The moving core of a contactor's solenoid rises 3.5 mm when the coil is switched on and lifts the contacts by a rod. Zero is the plastic face on which it rests. It slides in a brass sleeve of 15.4 mm bore. The fixed pole above has a flat rim from 13.3 to 15.1 mm across, 17.5 mm above zero, and inside it a 45 degree recess that narrows to 7 mm over 3.15 mm; the part must stop on the rim. A 5 mm stainless rod with a knurled foot stands in its top, the foot's end 10 mm above zero. So that a 20 g knock does not close the contacts, it may weigh at most 19 g. Each year takes 200,000.

C10C steel is magnetically soft and cold forms well, with all hollows along the axis. Nickel plating, 5 µm thick, covers the sliding surface.

The 15.1 mm body leaves 0.15 mm all round in the sleeve. Its shoulder is 14 mm up, so it meets the pole's rim after 17.5 − 14 = 3.5 mm. The nose narrows from 13 to 7 mm over 3 mm. That is 45 degrees, like the recess, but it stays 0.15 mm short of it along the axis, so the flat rim takes the stop.

The rod presses into a 4.95 mm hole, 7 mm deep. Without a hollow the plunger would weigh 20.5 g; a 9 mm hollow, 7 mm deep from the foot, brings it to 17 g. Between hollow and rod 3 mm of steel remains. The foot has a 0.4 mm chamfer.

The model, in CadQuery:

```python
"""Plunger."""

import cadquery as cq

lead_in = 0.4
plunger_d, plunger_h, rod_seat_d, rod_seat_depth = 15.1, 17, 4.95, 7
hollow_d, hollow_depth = 9, 7  # lightens the plunger: the moving parts weigh 31 g, and a knock of 20 g leaves the contact open
nose_d, nose_tip_d, nose_h = 13, 7, 3  # the working faces are cones, for more pull at the open gap

nose = cq.Solid.makeCone(
    nose_d / 2, nose_tip_d / 2, nose_h, pnt=cq.Vector(0, 0, plunger_h - nose_h)
)

plunger = (
    cq.Workplane("XY")
    .circle(plunger_d / 2)
    .extrude(plunger_h - nose_h)
    .faces("<Z")
    .edges()
    .chamfer(lead_in)
    .union(cq.Workplane(obj=nose))
    .faces(">Z")
    .workplane(origin=(0, 0, 0))
    .hole(rod_seat_d, rod_seat_depth)
    .faces("<Z")
    .workplane(origin=(0, 0, 0))
    .hole(hollow_d, hollow_depth)
)

result = plunger
```
